- Four of these hold up a robot's floating cover. Each carries a folded plate with a rubber mount and a bump switch on it.
- Datum: the deck's top, at the post's own axis.
- Deck, 31.75 mm thick: a 13 mm through hole on the axis, reached from below, and two 5 mm blind holes at y ±18.
- The plate's leg lies on an upright face 12.7 mm from the axis, on the side away from the mount. It drops over two M8 screws, 259 mm up and 28 mm apart, which must be in place first.
- The plate's top part passes overhead at 294 mm, and the mount's stud hangs from it down to 278.
- Load: 100 N sideways, 318 mm up, when the cover is pushed to its stop.
- The switches react to 3 mm of movement, so the post must hardly bend or turn.
- Damp barn, under the cover. Quantity: 1,200 a year.

Stiffness decides this part, and plain flat bar already has enough. A 25.4 × 50.8 mm bar puts its face exactly 12.7 mm from the axis. Under 100 N at 318 mm it bends less than 0.1 mm, with a stress of about 6 MPa. I saw it from S235 and zinc plate it; no welding or milling is needed.

The length is 272 mm. That leaves 9 mm above the M8 threads and stays 6 below the stud overhead. The two threads run right through the 25.4 mm thickness.

At the foot, one M12 thread, 36 mm deep, takes a screw from under the deck. The 32 N m tipping moment asks about 2.5 kN of it, far below its preload. One screw alone would let the post turn, so two 5 mm holes, 16 deep and 36 apart, take spring pins that keep it square. All holes are drilled in one jig.

The model, in CadQuery:

```python
"""Cover post. Stands on one screw and two dowels; its wide face holds the switch plate square."""

import cadquery as cq

DOWEL, DOWEL_DEPTH = (5, 24), 16  # ISO 8752 spring pin, and its blind holes
POST_BAR = (25.4, 50.8)
POST_H = 272
POST_DOWEL_PITCH = 36
FORK_Z = 549
FORK_PITCH = 28
DECK_Z = 290

post = (
    cq.Workplane("XY")
    .box(*POST_BAR, POST_H, centered=(True, True, False))
    .faces("<Z")
    .workplane(origin=(0, 0, 0))
    .hole(12, 36)  # M12
    .faces("<Z")
    .workplane(origin=(0, 0, 0))
    .rarray(1, POST_DOWEL_PITCH, 1, 2)
    .hole(DOWEL[0], DOWEL_DEPTH)
    .faces(">X")
    .workplane(origin=(0, 0, FORK_Z - DECK_Z))
    .rarray(FORK_PITCH, 1, 2, 1)
    .hole(8)  # M8
)

result = post
```
